Half of the soft cover over a dragon wing's outer bone; a mirrored half closes it from the other side.

- Datum: the wing's hinge line; x along it, z outward in the wing's plane.
- Bone: a 20 mm steel tube in that plane, through (-214, 753), (-142, 933) and (26, 1236), ending at (112, 1341).
- Inner end: meets the foam of the wing's arm, 23 mm in radius, at (-250, 580).
- The wing should run on past the bone to a pointed tip near (323, 1457), which visitors may touch.
- The edge of a 1 mm fabric skin is glued between the two halves.
- Beats 15 times a minute, in rain too.
- 40 a year: each wing takes one of these and one mirrored half.

Splitting the cover in the wing's plane puts the bone and the fabric's edge both in the joint, so everything is laid in and glued at once. It also gives a half-round shape that leaves a two-part mould freely. I press it in self-skinning green foam.

The half starts with a 23 mm radius, flush with the arm, slims to 20 mm at (-214, 753) and keeps about that until the tube ends. That leaves 10 mm of foam over the steel at the tube's end, but not all along: the cover curves where the tube runs straight, and so has less foam beside the steel on the fabric's side. With 17 mm at (26, 1236) and 16 mm at (112, 1341), less than 3 mm would be left there, some 57 mm before the tube's end. The fabric stops 1.5 mm short of the tube at that place, so the glue would hold little more than 1 mm of it, and it could peel as the wing beats. With 19 and 18 mm at (-214, 753) and (-142, 933), the glue would hold less than 4 mm between those two. The 20 mm keeps over 6 mm of foam beside the steel all along, and about 5 mm of glued fabric. The mirrored half needs the same radii, which I ask of its designer. The last 240 mm or so has no steel in it and tapers to a 4 mm radius, so the tip bends when somebody runs into it.

The bed for the tube is an eight-sided groove whose corners lie on the 20 mm circle. Its flats are therefore a little tight and grip the tube while the glue sets. The surface is smooth, without scales.

CAD program (CadQuery, mm):

```python
"""Leading edge A."""

import math
import cadquery as cq
from cadquery import Edge, Face, Shell, Solid, Vector, Wire

WING_ROOT = -110
# x, z, radius; 20 along the tube leaves about 5 of the fabric's edge in the glue
WING_EDGE_ROWS = [(-250, 580, 23), (-214, 753, 20), (-142, 933, 20), (-58, 1089, 20), (26, 1236, 20), (112, 1341, 20), (208, 1405, 12), (323, 1457, 4)]
LIMB_TUBE = 25
TUBE_WALL = 2
EDGE_TUBE = (20, 2.5)
SOCKET_SPAN = (-48, 72)
FOOT_COLLAR = (28, 3)


def polar(r, angle):
    return r * math.cos(math.radians(angle)), r * math.sin(math.radians(angle))


def blend(marks, rows, s):
    """The row at s, on a smooth curve through rows that stand at marks."""
    k = min(max(sum(m <= s for m in marks) - 1, 0), len(rows) - 2)
    h = marks[k + 1] - marks[k]
    t = (s - marks[k]) / h

    def slope(i):
        a, b = max(i - 1, 0), min(i + 1, len(rows) - 1)
        return [(v - u) / (marks[b] - marks[a]) for u, v in zip(rows[a], rows[b])]

    return [(1 + 2 * t) * (1 - t) ** 2 * a + t * (1 - t) ** 2 * h * p + t * t * (3 - 2 * t) * b + t * t * (t - 1) * h * q
            for a, b, p, q in zip(rows[k], rows[k + 1], slope(k), slope(k + 1))]


def tubular(rows):
    """Rows of a round limb, belly and back, from its middle line: (x, z, radius)."""
    out = []
    for k, (x, z, r) in enumerate(rows):
        a, b = rows[max(k - 1, 0)], rows[min(k + 1, len(rows) - 1)]
        dx, dz = b[0] - a[0], b[1] - a[1]
        u, v = r * dz / math.hypot(dx, dz), -r * dx / math.hypot(dx, dz)
        out.append((x + u, z + v, x - u, z - v))
    return out


def sheath(rings):
    """A solid through closed rings of points: the room that is hollowed out of a hide."""
    facets = [rings[0], rings[-1]]
    for a, b in zip(rings, rings[1:]):
        for p, q, r, s in zip(a, a[1:] + a[:1], b, b[1:] + b[:1]):
            facets += [(p, q, s), (p, s, r)]
    faces = [Face.makeFromWires(Wire.makePolygon(f, close=True)) for f in facets]
    return Solid.makeSolid(Shell.makeShell(faces))


def smooth(rows, count=10):
    """The +Y half of a smooth round body through (x, z, radius) in the XZ plane."""
    limb = tubular(rows)
    marks = [0]
    for a, b in zip(limb, limb[1:]):
        marks.append(marks[-1] + (math.dist(a[:2], b[:2]) + math.dist(a[2:], b[2:])) / 2)

    wires = []
    for k in range(count):
        x0, z0, x1, z1 = blend(marks, limb, marks[-1] * k / (count - 1))
        a, b = Vector(x0, 0, z0), Vector(x1, 0, z1)
        mid = (a + b) / 2
        top = mid + Vector(0, (a - mid).Length, 0)
        wires.append(Wire.assembleEdges([Edge.makeThreePointArc(a, top, b), Edge.makeLine(b, a)]))
    return Solid.makeLoft(wires)


def bent_path(corners, radii):
    """Straights and bends through corners."""
    edges, last = [], corners[0]
    for a, b, c, r in zip(corners, corners[1:], corners[2:], radii):
        u, v = (b - a).normalized(), (c - b).normalized()
        reach = r * math.tan(u.getAngle(v) / 2)
        edges += [Edge.makeLine(last, b - u * reach), Edge.makeTangentArc(b - u * reach, u, b + v * reach)]
        last = b + v * reach
    return [*edges, Edge.makeLine(last, corners[-1])]


def groove(path, d, sides=12):
    """The bed of a rod or tube in the foam, a little tight so that it grips."""
    rings = []
    for edge in path:
        steps = 1 if edge.geomType() == "LINE" else math.ceil(edge.Length() / edge.radius() / 0.25)
        for k in range(bool(rings), steps + 1):
            p, t = edge.positionAt(k / steps), edge.tangentAt(k / steps)
            side = (Vector(0, 1, 0) - t * t.y).normalized()
            up = t.cross(side)
            rings.append([p + side * c + up * s for c, s in (polar(d / 2, 360 * (n + 0.5) / sides) for n in range(sides))])
    return sheath(rings)


def in_plane(points):
    return [Vector(p[0], 0, p[1]) for p in points]


SPAR = [(WING_ROOT, SOCKET_SPAN[1] + FOOT_COLLAR[1]), (WING_ROOT, 170), (-76, 384), (-222, 481)]


def edge_path():
    """The leading edge's tube starts inside the spar, against its wall."""
    a, b = in_plane(SPAR[-2:])
    ahead = (b - a).normalized()
    b = b + ahead.cross(Vector(0, 0.9 * ((LIMB_TUBE - EDGE_TUBE[0]) / 2 - TUBE_WALL), 0))
    return bent_path([b - ahead * 60, b + ahead * 56, *in_plane(WING_EDGE_ROWS[1:3] + WING_EDGE_ROWS[4:-2])], [40, *[150] * 3])


def make_wing_edge():
    form = cq.Workplane(obj=smooth(WING_EDGE_ROWS, 12))
    return form.cut(cq.Workplane(obj=groove(edge_path(), EDGE_TUBE[0], 8)), clean=False)


result = make_wing_edge()
```
